We need a pin to join a balancer's rod eye to the fork on a robot's lower arm.

Take the eye's mid-plane as datum.
- The fork's two lugs reach from 24 to 66 mm on either side, with Ø40 H7 bores in line.
- The eye is 44 mm wide and has two bronze bushes for a Ø40 pin, each 20 mm long, one from each side.
- One lug's outer face is spot-faced to Ø94. It has four M6 threads on a Ø68 circle, 14 mm deep. The pin goes in from that side.

The rod pulls with up to 30 kN. The arm swings through up to 136°, and the eye must turn on the pin, not the pin in the fork. Fitters draw the pin in the field to take the balancer off. 200 a year.

Since the eye must turn on the pin, the pin needs a hold on the fork: a Ø90 × 10 flange with four M6 screws. The flange also keeps the pin from wandering out. The heads sink into 6 mm counterbores, which leave 4 mm of steel under them.

The shank is Ø39.96, so it slides into the H7 bores by hand. It is 128 mm long, fills the near lug and ends 4 mm short of the far one's outer face.

The flange lies flat on the lug with its screw heads sunk, so a plain one would offer nothing to pull on once the pin has rusted in. It therefore has two M8 threads right through, opposite each other on the Ø68 circle and midway between the screw holes. Two long M8 screws, turned in by equal steps, bear on the lug's face there and push the flange off it.

Each lug carries 15 kN at 45 mm from the middle, and each bush loads the pin at about 12 mm. That bends it with 15 kN × 33 mm = 495 N m, or about 80 MPa. The bushes see 30,000 / (2 × 20 × 40) = 19 MPa.

42CrMo4 bar has ample margin at that stress. The pin is turned in one piece with its flange, which is then drilled and tapped on the mill.

The model, in FreeCAD:

```python
"""Crank pin. z = 0 is the flange's seat on the lug, 66 mm from the eye's mid-plane; the shank points to +z, into the fork."""

import math
import FreeCAD as App
import Part
from FreeCAD import Vector

CLEAR = {3: 3.4, 4: 4.5, 5: 5.5, 6: 6.6, 8: 9, 10: 11, 12: 13.5, 16: 17.5, 20: 24}
SLIP = 0.04


def polar(r, angle):
    return r * math.cos(math.radians(angle)), r * math.sin(math.radians(angle))


def ring(pcd, count, start=0):
    return [polar(pcd / 2, start + 360 * k / count) for k in range(count)]


FORK_OUT = 66
PIN_SCREWS = ring(68, 4, 45)
JACK_SCREWS = ring(68, 2)
PIN_D = 40


def disc(d, h0, h1, at=(0, 0)):
    return Part.makeCylinder(d / 2, h1 - h0, Vector(*at, h0))


def hole(solid, d, h0, h1, at):
    return solid.cut([disc(d, h0, h1, p) for p in at])


length = 2 * FORK_OUT - 4
edge = 1

flange = disc(90, -10, 0)
flange = flange.makeChamfer(edge, [e for e in flange.Edges if isinstance(e.Curve, Part.Circle)])

shank = disc(PIN_D - SLIP, 0, length)
shank = shank.makeChamfer(edge, [e for e in shank.Edges if e.BoundBox.ZMin > length - 0.01])

pin = flange.fuse(shank).removeSplitter()
pin = hole(pin, CLEAR[6], -10, 0, PIN_SCREWS)
pin = hole(pin, 11, -10, -4, PIN_SCREWS)
pin = hole(pin, 8, -10, 0, JACK_SCREWS)  # M8 right through, to push the flange off the lug

result = pin.removeSplitter()
Part.show(result)
```
